This is the inner bone of a two-jointed robotic finger worn on the hand; 20 are needed a year. Datum: the root pin's centre, on the finger's mid-plane.

- Root: 3 mm pin through a 6 mm wide knuckle. Base lugs of 2.9 mm radius stand 7.3 mm either side of the mid-plane.
- Drive: an eye 6 mm wide on a 2.97 mm pin, 9 mm toward the palm and 8 mm ahead. The pin's heads, 11.1 mm apart, are 5.6 mm (hand side) and 4 mm across. Force: 18 N.
- Fingertip: a tongue 9.8 mm wide on a 2 mm pin, 29.5 mm ahead and 2 mm toward the palm.
- A 1.5 mm link crosses the finger inside, on the mid-plane.
- A soft 3 mm cord, 4.2 mm toward the palm and 4.3 mm behind, must reach 18 mm toward the hand with its last 6 mm free.
- The base stops the segment 8° past straight, at a lip behind its back, and at 81° of bend, in a round seat for the cord's mount.
- Side knock: 20 N, 56 mm ahead.

Three joints and a link share this piece, so it is a channel with a round back, open to the palm. It is 14 mm wide. The gap is 6.6 mm at the knuckle and drive eye, then 10.4 mm for the fingertip's tongue, which leaves 0.3 mm of play each side.

The knock makes 1,120 N mm at the root. Cheeks 3.7 mm thick, centred 10.3 mm apart, carry about 109 N each, or roughly 10 MPa on the pin. ABS takes that. Printing the segment solid on its back runs the layers along the finger, so bending does not peel them apart.

The root and middle bores are reamed 0.03 mm over their pins. The drive pin's lugs are recessed for its two heads. A boss grips the cord in a 2.6 mm blind hole and ends 12 mm from the mid-plane. The boss and its web also meet the seat at 81°, while flat pads on the back meet the lip.

The part in build123d (millimetres):

```python
"""First segment. A round-backed channel, with two lugs for the rod's eye, which is the drive eye.

Zero lies in that eye, on the mid-plane; the brief's datum, the root pin, is at y = 9, z = -8.
x points away from the hand, y toward the finger's back, z toward the fingertip.
"""

import math
from build123d import *

SIDE = Plane.YZ
ROD_EYE = (0, 0)
ROOT = (9, -8)
MIDDLE = (7, 21.5)
TOUCH = (4.8, -12.3)  # the touch pin; it strokes 8 of skin
PIN, ROOT_PIN = 2, 3
SLIP = 0.01
FREE = 0.03
SIDE_PLAY = 0.3
DRILL_POINT = 118
LEAD_IN = 0.3
EYE_BORE = 3
HEAD_W = 6
SEGMENT_HALF = 7
SEGMENT_ROWS = [(-18, 4.4), (-3, 4.2), (12, 5.2), (27, 5.2)]  # z, radius of the back's corners
SEGMENT_BACK, SEGMENT_WIDEST, SEGMENT_PALM = 13.2, 6.5, (5.4, -4)
ROOT_BOSS_R, TOUCH_BOSS_R, TOUCH_BOSS_X, TOUCH_WEB_X = 4, 2.6, -12, -6.8
TOUCH_WEB_TOP = (3.2, -6)
STOP_PAD_SIDE, STOP_PAD_HALF = [(10, -8, 2.8), (SEGMENT_BACK - 0.5, -6.5, 0.5), (SEGMENT_BACK - 0.5, -1.2, 0.5), (9, -3, 1)], 5.4  # (y, z, radius)
SEGMENT_SIDE = [(*ROOT, ROOT_BOSS_R), (13.6, -3, 0.2), (13.6, 21, 0.2), (8.6, 22.5, 3), (7, 22.3, 3.2),
                (-1.2, 10.4, -2), (-1.4, 5, 1.8), (0.3, -1.8, 3), (3, -7.5, 3.5)]  # (y, z, radius)
CHANNEL_W, LUG_TOP = 10.4, 7.3
LUG_LEAD_Y, LUG_LEAD = -3.3, 0.8  # the lead-in for the rod's eye
CHANNEL_FLOOR, CHANNEL_R, BACK_Z = 10.8, 4, (1.6, 22.5)
LINK_RAMP = [(0, BACK_Z[0]), (12.4, BACK_Z[0]), (CHANNEL_FLOOR, 5.5), (0, 5.5)]  # (y, z); the back's edge slants to clear the link of the bent finger
TONGUE_ROOM = 0.8  # under the middle joint's hub
SPOT_X, HEAD_SPOT_D, NUB_SPOT_D = 5.5, 4.4, 6
HUB_R = 3
TOUCH_HOLE = 2.6
TOUCH_SEAT_X = -6
LUG_GAP = HEAD_W + 2 * SIDE_PLAY
EYE_PIN = EYE_BORE - FREE  # the drive eye's pin is turned to this size
FAR = 40  # past everything


def along(start, heading, ahead, left=0):
    """The point that lies ahead of start on a heading, and to the left of it."""
    c, s = math.cos(math.radians(heading)), math.sin(math.radians(heading))
    return start[0] + ahead * c - left * s, start[1] + ahead * s + left * c


def run_heading(a, b):
    """The heading of a belt from one wheel (x, y, radius) to the next; a negative radius turns right."""
    return math.degrees(math.atan2(b[1] - a[1], b[0] - a[0]) - math.asin((b[2] - a[2]) / math.dist(a[:2], b[:2])))


def wrap(wheels, grow=0, closed=False):
    """Tangents and arcs round wheels, as a belt lies."""
    runs = []
    for a, b in zip(wheels, wheels[1:] + wheels[:closed]):
        heading = run_heading(a, b)
        runs.append(Edge.make_line(along(a, heading, 0, -a[2] - grow), along(b, heading, 0, -b[2] - grow)))
    return runs + [Edge.make_tangent_arc(a @ 1, a % 1, b @ 0) for a, b in zip(runs, runs[1:] + runs[:closed])]


def outline(wheels):
    """The face inside a closed belt."""
    return Face(Wire(wrap(wheels, closed=True)))


def drill(at, diameter, x0, x1, blind=False, lead_in=0):
    """A hole along x from x0 to x1; a blind one ends in the drill's point."""
    r, way = diameter / 2, math.copysign(1, x1 - x0)
    point = way * r / math.tan(math.radians(DRILL_POINT / 2)) * blind
    mouth = [(x0 + way * lead_in, r), (x0, r + lead_in)] if lead_in else [(x0, r)]
    half = Face(Wire.make_polygon([(x0, 0), (x1 + point, 0), (x1, r), *mouth]))
    revolve(Pos(0, *at) * half, Axis((0, *at), (1, 0, 0)), mode=Mode.SUBTRACT)


def segment_section(z, corner):
    half = SEGMENT_HALF
    with BuildSketch(Plane.XY.offset(z)) as section:
        with BuildLine():
            FilletPolyline((half, SEGMENT_WIDEST), (half, SEGMENT_BACK), (-half, SEGMENT_BACK), (-half, SEGMENT_WIDEST), radius=corner)
            for side in (1, -1):
                TangentArc((side * half, SEGMENT_WIDEST), (side * SEGMENT_PALM[0], SEGMENT_PALM[1]), tangent=(0, -1))
            Line(SEGMENT_PALM, (-SEGMENT_PALM[0], SEGMENT_PALM[1]))
        make_face()
    return section.sketch


with BuildPart() as segment:
    loft([segment_section(*row) for row in SEGMENT_ROWS])
    with BuildSketch(SIDE):
        add(outline(SEGMENT_SIDE))
    extrude(amount=FAR, both=True, mode=Mode.INTERSECT)
    # Flat pads that meet the base's lip
    with BuildSketch(SIDE):
        add(outline(STOP_PAD_SIDE))
    extrude(amount=STOP_PAD_HALF, both=True)
    # Boss for the touch pin, on a web from the root; they also stop the bent finger
    with BuildSketch(SIDE):
        add(outline([(*place, TOUCH_BOSS_R) for place in (TOUCH, ROOT, TOUCH_WEB_TOP)]))
    extrude(amount=TOUCH_WEB_X)
    with BuildSketch(SIDE):
        with Locations(TOUCH):
            Circle(TOUCH_BOSS_R)
    extrude(amount=TOUCH_BOSS_X)

    # Channel, open to the palm: narrow between the lugs, wide above them
    for width, start, radius in ((LUG_GAP, -FAR, CHANNEL_R / 2), (CHANNEL_W, LUG_TOP, CHANNEL_R)):
        with BuildSketch(Plane.XY.offset(start)):
            with Locations((0, CHANNEL_FLOOR)):
                RectangleRounded(width, FAR, radius, align=(Align.CENTER, Align.MAX))
        extrude(amount=2 * FAR, mode=Mode.SUBTRACT)
    with BuildSketch():
        with Locations((0, LUG_LEAD_Y)):
            Trapezoid(LUG_GAP + 2 * LUG_LEAD, LUG_LEAD, 45, align=(Align.CENTER, Align.MIN))
    extrude(amount=LUG_TOP, both=True, mode=Mode.SUBTRACT)
    # Forks for the knuckle and for the fingertip, and room for its tongue
    for width, start, way in zip((LUG_GAP, CHANNEL_W), BACK_Z, (-1, 1)):
        with BuildSketch(Plane.XY.offset(start)):
            Rectangle(width, FAR)
        extrude(amount=way * FAR, mode=Mode.SUBTRACT)
    with BuildSketch(SIDE):
        Polygon(*LINK_RAMP, align=None)
    extrude(amount=LUG_GAP / 2, both=True, mode=Mode.SUBTRACT)
    with BuildSketch(SIDE):
        SlotCenterPoint((MIDDLE[0], MIDDLE[1] + HUB_R), (MIDDLE[0], MIDDLE[1] - TONGUE_ROOM), 2 * (HUB_R + SIDE_PLAY))
    extrude(amount=CHANNEL_W / 2, both=True, mode=Mode.SUBTRACT)

    for pivot, pin, side in ((ROOT, ROOT_PIN, -1), (MIDDLE, PIN, 1)):
        drill(pivot, pin + FREE, side * (SEGMENT_HALF + FREE), -side * FAR, lead_in=LEAD_IN)
    drill(ROD_EYE, EYE_PIN + SLIP, -SPOT_X, FAR, lead_in=LEAD_IN)
    drill(ROD_EYE, HEAD_SPOT_D, SPOT_X, FAR)
    drill(ROD_EYE, NUB_SPOT_D, -SPOT_X, -FAR)
    drill(TOUCH, TOUCH_HOLE, TOUCH_BOSS_X, TOUCH_SEAT_X, blind=True, lead_in=LEAD_IN)

result = segment.part
```
